Needed: the rail above the upper drawer of a serpentine commode, 200 a year. Datum: mid-span, line of the front post faces, drawer opening's upper limit.

The posts stand at x ±434. Each has two mortises, 9.2 wide, 23 deep, from z = 7 to 33.2, centred at y = 11 and 31. The posts are 48 deep. The chest's top rests at z = 47.

The front line, from the middle: radius 580 through 11.5°, reverse radius 540 to a 3.5° slope, 190 straight, radius 600 back to square; 34 mm of bow in all.

From behind come two drawer kickers, 26 wide against the posts, with tongues 10 thick and 11.5 long, from z = 27 to 37. Three sliding clamps for the top reach in 7 mm between z = 31 and 37. Two 8 x 30 dowels locate the top at (±330, 14).

A 20 x 5 lock bolt rises 6.5 mm, centred 10 mm behind the front face, through a 56 x 24 x 2 strike plate with 3 mm screws. The plate's 24 x 6 slot lies 3 mm from its front edge; its two screws are at x = ±20, 10 mm behind the bolt's centre.

The top can put 500 N on mid-span; keep sag under 2 mm.

The rail is a curved beam that also has to hold the top, the kickers and the lock's strike.

I make it in oak, routed from a solid plank: 48 mm of depth plus 34 mm of bow needs about 82 mm of width, which is ordinary stock. At 48 x 47 mm it sags about 500 x 868³ / (48 x 11,000 x 415,000) = 1.5 mm, before the top or the end joints help.

Twin tenons, 9 mm thick and 22 mm long, fill the post's depth better than one. At 250 N an end, their lower edges bear with 250 / (2 x 9 x 22) = 0.6 MPa.

One groove along the back, 6.6 mm high and 12 mm deep, takes the clamps anywhere and lets them slide. It opens into 10.2 mm high mortises for the kickers. A 10 mm lip stays above both.

The strike plate lies flush underneath, over a 30 x 7 mm mortise 10 mm deep, so the bolt never touches its end. Dowel holes are 16 mm deep.

CAD program (OpenSCAD, mm):

```openscad
// Top rail.

$fn = 96;

CASE_W = 964;
POST = 48;
HALF = CASE_W / 2 - POST;
TOP_RAIL_H = 47;
FRAME_T = 22;
RUNNER_W = 26;
SWELL_R = 580;
SWELL_TURN = 11.5;
HOLLOW_R = 540;
RUN = 190;
RUN_SLOPE = 3.5;
END_R = 600;
PLAY = 0.2;
TENON_T = 9;
TENON_L = 22;
// the two lines of tenons, from the post's inner corner
TENON_OUT = POST - FRAME_T / 2;
TENON_IN = 17;
RAIL_TENON = [7, 33];
GROOVE_W = 6.6;  // takes the clamps' 6 mm tongues
GROOVE_LIP = 10;
GROOVE_D = 12;
// thickness of a kicker's tongue; its mortise runs out into the groove
RUNNER_TENON = 10;
RUN_OUT_R = 31.5;
// they fix the top's front edge, so that it swells rearward
DOWEL_D = 8;
DOWEL_L = 30;
DOWELS = [[-330, 14], [330, 14]];
LOCK_PILOT = [2.1, 15];
DOWEL_HOLE = [DOWEL_D, DOWEL_L / 2 + 1];
PROUD = 11;
FRONT_T = 25;
LIP_R = 3;
BOLT_MORTISE = [30, 7, 10];
// the strike plate, its slot
STRIKE = [56, 24, 2];
STRIKE_SLOT = [24, 6];
STRIKE_BAR = 3;

eps = 0.01;
ARC_STEP = 0.5;  // degrees between the points of the front's curve

// the joints of the front's curve, from the middle to the right
SWELL_END = [SWELL_R * sin(SWELL_TURN), SWELL_R * (1 - cos(SWELL_TURN))];
HOLLOW_END = [
    SWELL_END[0] + HOLLOW_R * (sin(SWELL_TURN) - sin(RUN_SLOPE)),
    SWELL_END[1] + HOLLOW_R * (cos(RUN_SLOPE) - cos(SWELL_TURN))
];
RUN_END = [HOLLOW_END[0] + RUN * cos(RUN_SLOPE), HOLLOW_END[1] + RUN * sin(RUN_SLOPE)];
CURVE_END = [RUN_END[0] + END_R * sin(RUN_SLOPE), RUN_END[1] + END_R * (1 - cos(RUN_SLOPE))];
BOW = CURVE_END[1];
FACE_Y = -BOW - PROUD;  // the drawer's face in the middle
LOCK_Y = FACE_Y + FRONT_T - 1;  // the seat of the lock's plate
BOLT_Y = LOCK_Y - STRIKE_SLOT[1] / 2;
STRIKE_Y = BOLT_Y - STRIKE_SLOT[1] / 2 - STRIKE_BAR + STRIKE[1] / 2;
STRIKE_SCREWS = [for (x = [-20, 20]) [x, STRIKE_Y + 4]];

// Points of an arc after its start, from slope a0 to slope a1; a negative r bends to the right.
function arc(start, r, a0, a1) =
    let (n = ceil(abs(a1 - a0) / ARC_STEP))
    [for (i = [1:n])
        let (a = a0 + (a1 - a0) * i / n)
        [start[0] + r * (sin(a) - sin(a0)), start[1] + r * (cos(a0) - cos(a))]];

// the right half of the front's curve, without its middle point
CURVE = concat(
    arc([0, 0], SWELL_R, 0, SWELL_TURN),
    arc(SWELL_END, -HOLLOW_R, SWELL_TURN, RUN_SLOPE),
    [RUN_END],
    arc(RUN_END, -END_R, RUN_SLOPE, 0)
);

// The line of the front from left to right, its ends at y.
function serpentine(y, half) = concat(
    [[-half, y]],
    [for (i = [len(CURVE) - 1:-1:0]) [-CURVE[i][0], CURVE[i][1] - BOW + y]],
    [[0, y - BOW]],
    [for (p = CURVE) [p[0], p[1] - BOW + y]],
    [[half, y]]
);

function reversed(points) = [for (i = [len(points) - 1:-1:0]) points[i]];

// A strip between two serpentines, extruded from z.
module band(y0, y1, z, height, half = HALF) {
    translate([0, 0, z])
        linear_extrude(height)
            polygon(concat(serpentine(y0, half), reversed(serpentine(y1, half))));
}

// A slot along x, of the given overall length and width.
module slot(length, width) {
    hull()
        for (s = [-1, 1])
            translate([s * (length - width) / 2, 0])
                circle(d = width);
}

// A tenon at each end of a rail.
module tenons(y, z) {
    for (x = [-HALF - TENON_L, HALF - eps])
        translate([x, y - TENON_T / 2, z[0]])
            cube([TENON_L + eps, TENON_T, z[1] - z[0]]);
}

// One in each end of a rail, open to its shoulder; y is the middle of the run-out.
module runner_mortises(top, y) {
    for (x = [-HALF, HALF])
        translate([x, y, top - GROOVE_LIP - RUNNER_TENON - PLAY])
            linear_extrude(RUNNER_TENON + PLAY)
                slot(2 * RUNNER_W + 2 * RUN_OUT_R, 2 * RUN_OUT_R);
}

// Holes from z; a negative depth goes down.
module pilots(points, z, d, depth) {
    for (p = points)
        translate([p[0], p[1], depth < 0 ? z + depth : z - eps])
            cylinder(d = d, h = abs(depth) + eps);
}

module bolt_mortise() {
    translate([0, BOLT_Y, -eps])
        linear_extrude(BOLT_MORTISE[2] + eps)
            slot(BOLT_MORTISE[0], BOLT_MORTISE[1]);
}

module strike() {
    translate([0, STRIKE_Y, -eps])
        linear_extrude(STRIKE[2] + eps)
            offset(r = LIP_R)
                offset(delta = -LIP_R)
                    square([STRIKE[0] + 2 * PLAY, STRIKE[1] + 2 * PLAY], center = true);
}

module front_rail(height) {
    difference() {
        union() {
            band(0, POST, 0, height);
            for (line = [TENON_OUT, TENON_IN])
                tenons(POST - line, RAIL_TENON);  // twin tenons
        }

        // the groove along the back, and the kickers' mortises
        band(POST - GROOVE_D, POST + 1, height - GROOVE_LIP - GROOVE_W, GROOVE_W, HALF + 1);
        runner_mortises(height, POST - GROOVE_D + RUN_OUT_R);

        bolt_mortise();
        strike();
        pilots(STRIKE_SCREWS, STRIKE[2], LOCK_PILOT[0], LOCK_PILOT[1]);
    }
}

difference() {
    front_rail(TOP_RAIL_H);
    pilots(DOWELS, TOP_RAIL_H, DOWEL_HOLE[0], -DOWEL_HOLE[1]);
}
```
